This piece closes the front of an air cylinder and guides its rod. All depths are from the body's front face.

- Body: 34 mm bore to a flat step at 9 mm, then 33 mm to 12.5 mm, then 32 mm. Air enters through a 2 mm hole in the side at 10.5 mm.
- A retaining ring lies from 2.5 to 4 mm. Inside it, 24 mm diameter is free, up to the front face.
- Rod: 16 f8, sliding 10.2 mm. Its tip reaches 38.7 mm ahead and may carry 10 N sideways.
- Seals: U-ring 16 x 21 x 4.2, and O-ring 31.5 x 1.5 against the body.
- A rubber stop ring, 27 mm across and 1.8 mm thick, clips on behind. Its bore is 20.4 mm, with a 19 mm lip 0.6 mm thick. The piston meets it at 15 mm.

The stop takes up to 3.5 kN, and proof pressure is 1.5 MPa. The air carries no oil; the cylinder is greased for life. 20,000 a year.

Side load decides the length. A boss rises through the retaining ring to 0.7 mm below the front face, which makes the guide 13.7 mm long overall. Its two lands, one at each side of the rod seal, span 12.8 mm. The tip load then puts 10 x (39.7 + 12.8) / 12.8 = 41 N on the outer edge. That is little enough for the chromed rod, greased at assembly, to run directly in anodised 6061-T6, without a bush.

The piece is turned from bar, with guide, flange, hub and both seal grooves in one chucking, so they run true to each other.

The flange is 33.92 mm across and 4.9 mm long, which leaves 0.1 mm of end play for the ring to snap in. The O-ring groove is 31.6 mm across and squeezes the 1.5 mm cord by 20%.

Behind the flange the diameter drops to 28 mm, so air from the side hole can pass round it. This spigot ends in the stop ring's seat. The hub there has a 19 mm groove behind a 20 mm bead, and ends 0.6 mm short of the ring's struck face.

The model, in OpenSCAD:

```openscad
// Collar. z = 0 is the flange's front face, 4 mm behind the body's front face; z points to the rear.

$fn = 96;

EDGE = 0.3;  // chamfer on turned edges
LEAD_ANGLE = 30;  // of every lead-in that a seal passes
LEAD_SLOPE = tan(LEAD_ANGLE);
RIM_LEAD = 0.35;  // length of the lead-in on the flange's rear rim
RIM_TAPER = 2 * RIM_LEAD * LEAD_SLOPE;
MOUTH_D = 34;
MOUTH_DEPTH = 9;  // flat step that holds the collar square
RING_T = 1.5;
RING_AT = 2.5;
COLLAR_AT = RING_AT + RING_T;  // air holds the collar against the ring
BUMPER_T = 1.8;
BUMPER_PROUD = 0.6;  // beyond its hub, so that metal does not meet metal
HUB_D = 20;
HUB_L = BUMPER_T - BUMPER_PROUD;
HUB_GROOVE_D = 19;  // the bumper's lip snaps into it
HUB_GROOVE_W = 0.7;
ROD_BORE = 16;
BOSS_D = 21;
BOSS_H = 3.3;
BOSS_R = 0.5;
FLANGE_D = MOUTH_D - 0.08;
SEAT_PLAY = 0.1;  // end play that lets the ring snap in
FLANGE_L = MOUTH_DEPTH - COLLAR_AT - SEAT_PLAY;
SPIGOT_D = 28;  // it seats the front bumper, and air from the front port passes round it
SPIGOT_END = 9.2;
COLLAR_L = SPIGOT_END + HUB_L;
GUIDE_LEAD = 0.6;
GASKET_GROOVE_D = 31.6;  // squeezes it by 20 %
GASKET_GROOVE_W = 2;
GASKET_GROOVE_AT = 1.6;
CUP_GROOVE_D = 21;  // for the rod seal
CUP_GROOVE_W = 4.5;
CUP_GROOVE_AT = 1.2;

// A clockwise quarter arc as (diameter, z) points, about a centre given the same way.
function quarter_arc(d, z, r, start, steps = $fn / 4) =
    [for (i = [0 : steps]) let (a = start - 90 * i / steps) [d + 2 * r * cos(a), z + r * sin(a)]];

// The face that a list of (diameter, z) encloses, beside the axis.
module half_section(profile) {
    polygon([for (p = profile) [p[0] / 2, p[1]]]);
}

// The half section of a plain ring or groove.
module band(inner_d, outer_d, at, width) {
    translate([inner_d / 2, at])
        square([(outer_d - inner_d) / 2, width]);
}

module body_section() {
    bead = SPIGOT_END + HUB_GROOVE_W;

    half_section(concat(
        // boss
        [[ROD_BORE, -BOSS_H + EDGE],
         [ROD_BORE + 2 * EDGE, -BOSS_H],
         [BOSS_D - 2 * EDGE, -BOSS_H],
         [BOSS_D, -BOSS_H + EDGE]],
        quarter_arc(BOSS_D + 2 * BOSS_R, -BOSS_R, BOSS_R, 180),
        // flange
        [[FLANGE_D - 2 * EDGE, 0],
         [FLANGE_D, EDGE],
         [FLANGE_D, FLANGE_L - RIM_LEAD],
         [FLANGE_D - RIM_TAPER, FLANGE_L]],
        quarter_arc(SPIGOT_D + 2 * BOSS_R, FLANGE_L + BOSS_R, BOSS_R, 270),
        // spigot
        [[SPIGOT_D, SPIGOT_END - EDGE],
         [SPIGOT_D - 2 * EDGE, SPIGOT_END]],
        // the hub that a bumper snaps onto: a groove at the seat, then a bead with a lead-in
        [[HUB_GROOVE_D, SPIGOT_END],
         [HUB_GROOVE_D, bead],
         [HUB_D, bead],
         [HUB_D, COLLAR_L - EDGE],
         [HUB_D - 2 * EDGE, COLLAR_L],
         [ROD_BORE + 2 * GUIDE_LEAD, COLLAR_L],
         [ROD_BORE, COLLAR_L - GUIDE_LEAD]]
    ));
}

module collar() {
    rotate_extrude()
        difference() {
            body_section();
            band(GASKET_GROOVE_D, MOUTH_D, GASKET_GROOVE_AT, GASKET_GROOVE_W);
            band(0, CUP_GROOVE_D, CUP_GROOVE_AT, CUP_GROOVE_W);
        }
}

collar();
```
